Under the returning belt of a chip conveyor, a floor must let 50 l/min of emulsion back into the tank, which begins 720 mm from the discharge end, and none into the chip bin ahead of it. It lies between the hood's sides, 445 mm apart up to 440 mm, then between the side frames' 3 mm flanges, 342 mm apart, and meets the tail wall at 2,045 mm; the first 245 mm stay open for falling chips. Cleats 330 mm wide sweep toward the tail, their tips 16 mm above the flanges' underside at 290 mm, falling evenly to 6 mm at 425 mm and level from there, but lower ahead of 290 mm when the belt is slack; a chip jammed under one pushes with 65 N m / 33 mm = 2 kN, and we need 200 floors a year.

The floor has to drain over the tank and stay dry toward the bin. It is laser-cut from 3 mm S235, as thick as the flanges it meets, so the joint is flush.

All 52 slots lie between 750 and 2,010 mm. At 3 × 60 mm they open about 9,300 mm², so 50 l/min needs only 833,000/9,300 = 90 mm/s. The four rows lie within the cleats' width and are swept clean. The slots are no wider than the 3 mm gap under the cleats.

From 425 mm the sheet rises at 4.2° to a sill about 8 mm high at 310 mm, parallel to the cleats' path, so drips run back and the gap stays 3 mm. Ahead of the sill a lip slopes down to 20 mm below the underside. It lifts the low cleats of a slack belt over the sill.

A jam pulls the slotted section with 2,000/(330 × 3) = 2 MPa.

The model, in build123d:

```python
"""Bottom pan. The floor between the hood's sides and the lower flanges. Under the hood it rises to a sill that keeps coolant from the outlet;
the lip before the sill lifts the cleats of a slack belt. Origin: over the middle of the lip's edge, at the casing's underside."""

import math
from build123d import *

WIDTH = 451
WALL = 3
SIDE_X = WIDTH / 2
INNER_X = SIDE_X - WALL
LEDGE_X = 171  # inner edge of the side frames' flanges
HOOD_Y1 = 440
DECK_Y = 2045  # flanges and pan end here, and the tail wall begins
CREST_Y, CREST_H, LEVEL_Y = 290, 10, 425
FALL_ANGLE = math.degrees(math.atan2(CREST_H, LEVEL_Y - CREST_Y))
PAN_Y, SILL_Y, DRIP_LIP = 250, 310, 20  # the discharge opening lies before the pan, whose lip slopes up to the sill
DRAIN_L, DRAIN_Y, DRAIN_STEP, DRAIN_COUNT = 60, 1380, 100, 13
PAN_DRAIN_W, PAN_DRAIN_ROW_STEP, PAN_DRAIN_ROWS = 3, 100, 4


def polar(centre, radius, degrees):
    return (centre[0] + radius * math.cos(math.radians(degrees)), centre[1] + radius * math.sin(math.radians(degrees)))


def heading(a, b):
    return math.degrees(math.atan2(b[1] - a[1], b[0] - a[0]))


def wrapped(degrees):
    return (degrees + 180) % 360 - 180


def arc(radius, degrees):
    """A leg of a course is (length, turn); a positive turn goes to the left."""
    return (radius * math.radians(abs(degrees)), degrees)


def follow(start, way, legs, distance):
    """Point and heading at a distance along a course, which runs straight on beyond its ends."""
    for length, turn in legs:
        if distance <= 0:
            break
        part = min(distance, length)
        swing = turn * part / length
        chord = 2 * part / math.radians(swing) * math.sin(math.radians(swing / 2)) if swing else part
        start, way, distance = polar(start, chord, way + swing / 2), way + swing, distance - part
    return polar(start, distance, way), way


def strip(start, way, legs, t):
    """Section of a sheet whose middle follows a course."""
    with BuildSketch() as section:
        with BuildLine():
            Line(polar(start, t / 2, way + 90), polar(start, t / 2, way - 90))
            for leg in legs:
                stations = [follow(start, way, [leg], leg[0] * share) for share in (0, 0.5, 1)]
                for side in (90, -90):
                    a, m, b = (polar(point, t / 2, along + side) for point, along in stations)
                    ThreePointArc(a, m, b) if leg[1] else Line(a, b)
                start, way = stations[-1]
            Line(polar(start, t / 2, way + 90), polar(start, t / 2, way - 90))
        make_face()
    return section.sketch


def folded(points, t):
    """Section of a sheet whose middle runs through the points, bent on an inside radius of one thickness."""
    ways = [heading(a, b) for a, b in zip(points, points[1:])]
    turns = [0, *(wrapped(b - a) for a, b in zip(ways, ways[1:])), 0]
    setbacks = [1.5 * t * math.tan(math.radians(abs(turn) / 2)) for turn in turns]
    legs = []
    for k in range(len(ways)):
        legs += [(math.dist(points[k], points[k + 1]) - setbacks[k] - setbacks[k + 1], 0), arc(1.5 * t, turns[k + 1])]
    return strip(points[0], ways[0], legs[:-1], t)


def window(u, v, radius=0):
    """A rectangle from u[0] to u[1] and from v[0] to v[1]."""
    with BuildSketch() as outline:
        with Locations((sum(u) / 2, sum(v) / 2)):
            Rectangle(abs(u[1] - u[0]), abs(v[1] - v[0]))
        if radius:
            fillet(outline.vertices(), radius)
    return outline.sketch


def across(x=0.0):
    """The plane of (y, z) at that x."""
    return Plane.YZ.offset(x)


CUT = Mode.SUBTRACT

mid, wide = WALL / 2, HOOD_Y1 - PAN_Y
sill = (SILL_Y - PAN_Y, mid + (LEVEL_Y - SILL_Y) * math.tan(math.radians(FALL_ANGLE)))
with BuildPart() as part:
    extrude(across() * folded([(0, -DRIP_LIP), sill, (LEVEL_Y - PAN_Y, mid), (wide, mid)], WALL), INNER_X, both=True)
    extrude(window((-LEDGE_X, LEDGE_X), (wide, DECK_Y - PAN_Y)), WALL)
    with BuildSketch(), Locations((0, DRAIN_Y - PAN_Y)), GridLocations(PAN_DRAIN_ROW_STEP, DRAIN_STEP, PAN_DRAIN_ROWS, DRAIN_COUNT):
        SlotOverall(DRAIN_L, PAN_DRAIN_W, rotation=90)  # coolant drains
    extrude(amount=WALL, mode=CUT)

result = part.part
```
